A cabinet encloses a lift. This cover closes its front end, carries the air and mains inlets, and comes off for service. 300 a year.

Datum: the rear end of the machine's base, the cabinet's centreline and the floor; x forward.

- The side covers end at x = 964, with their outsides at y = ±177. The deck is at z = 198. A roof sheet's underside lies at z = 1,165.5.
- The lift's mast ends at x = 939. Four M6 studs come from it at y = ±142, z = 380 and 1,030, and hold the cover 26 off through posts with 24 mm feet.
- A cable duct moves up and down as far forward as x = 1,040.
- A frame bar starts at x = 1,180.
- On the front: four M16 air fittings at y = ±111, z = 398 and 478; an M40 mains inlet at (−101, 256); an air unit of about 1 kg at z = 652, with M5 screws at y = −46 and 14, a G3/8 inlet at −112 and a 14 mm outlet at −14.

One sheet wraps the whole end, so the cover lifts away in a single piece with its air parts on it. It is 1.5 mm DC01, laser cut and folded six times, 967.5 high between deck and roof sheet.

The front lies at x = 1,175, which leaves 5 mm to the frame bar and room behind for the duct and the fittings' tails. The two front corners are cut at 45 degrees, 28 mm each way; those folds also stiffen the tall panel.

At the rear, each side turns inward by 51 mm. The lip ends at y = 126, so the 24 mm foot of a post at y = 142 lies wholly on it. The studs then pull on the lips, and no screw shows outside.

The openings are cut with the blank, with 0.3 to 1 mm of room for most fittings: 16.3 for the air fittings, 40.5 for the mains inlet, 17 and 15 for the air unit.

CAD program (CadQuery, mm):

```python
"""Front cover. Four studs hold it to the lift's mast. With the rear bar of the conveyor's frame lifted out, it draws forward into that frame and then up, and opens valve, junction box, end switches and energy chain."""

import cadquery as cq

SIDES = (1, -1)
CLEAR = {3: 3.4, 4: 4.5, 5: 5.5, 6: 6.6, 8: 9, 10: 11}
DECK_TOP = 198
CAB_FRONT = 1175
CAB_HALF = 177
ROOF = 1167
CORNER = 28
SHEET = 1.5
SEAM_X = (738, 965)
WALL_TOP = ROOF - SHEET
FITTINGS, FITTING = [(y, z) for y in (-111, 111) for z in (398, 478)], 16
MAINS, MAINS_HOLE = (-101, 256), 40
AIR_UNIT = (-16, 652)
AIR_ELBOW_Y = -112
AIR_SCREW_Y = 30
AIR_BRANCH, AIR_BRANCH_Y = 14, 2  # the take-off for oil-free air, on the unit's back
COVER_LIP = 51

air_screws = [(AIR_UNIT[0] + k * AIR_SCREW_Y, AIR_UNIT[1]) for k in SIDES]

half = [(SEAM_X[1], CAB_HALF), (CAB_FRONT - CORNER, CAB_HALF), (CAB_FRONT, CAB_HALF - CORNER)]

# Folded sheet; the inner bend radius is one thickness
part = (
    cq.Workplane("XY", origin=(0, 0, DECK_TOP))
    .polyline([(x, -y) for x, y in half] + half[::-1])
    .close()
    .extrude(WALL_TOP - DECK_TOP)
    .edges("|Z")
    .fillet(2 * SHEET)
    .faces("|Z")
    .shell(-SHEET)
)

# Open back between the lips
opening = cq.Workplane("XY", origin=(SEAM_X[1] - SHEET, 0, DECK_TOP)).box(
    3 * SHEET, 2 * (CAB_HALF - COVER_LIP), WALL_TOP - DECK_TOP, centered=(False, True, False)
)
part = part.cut(opening)

# Holes in the front wall
part = (
    part.copyWorkplane(cq.Workplane("YZ", origin=(CAB_FRONT, 0, 0)))
    .pushPoints(FITTINGS)
    .circle((FITTING + 0.3) / 2)
    .cutBlind(-SHEET)
    .pushPoints([(AIR_ELBOW_Y, AIR_UNIT[1])])
    .circle(17 / 2)
    .cutBlind(-SHEET)
    .pushPoints([MAINS])
    .circle((MAINS_HOLE + 0.5) / 2)
    .cutBlind(-SHEET)
    .pushPoints([(AIR_UNIT[0] + AIR_BRANCH_Y, AIR_UNIT[1])])
    .circle((AIR_BRANCH + 1) / 2)
    .cutBlind(-SHEET)
    .pushPoints(air_screws)
    .circle(CLEAR[5] / 2)
    .cutBlind(-SHEET)
)

result = part
```
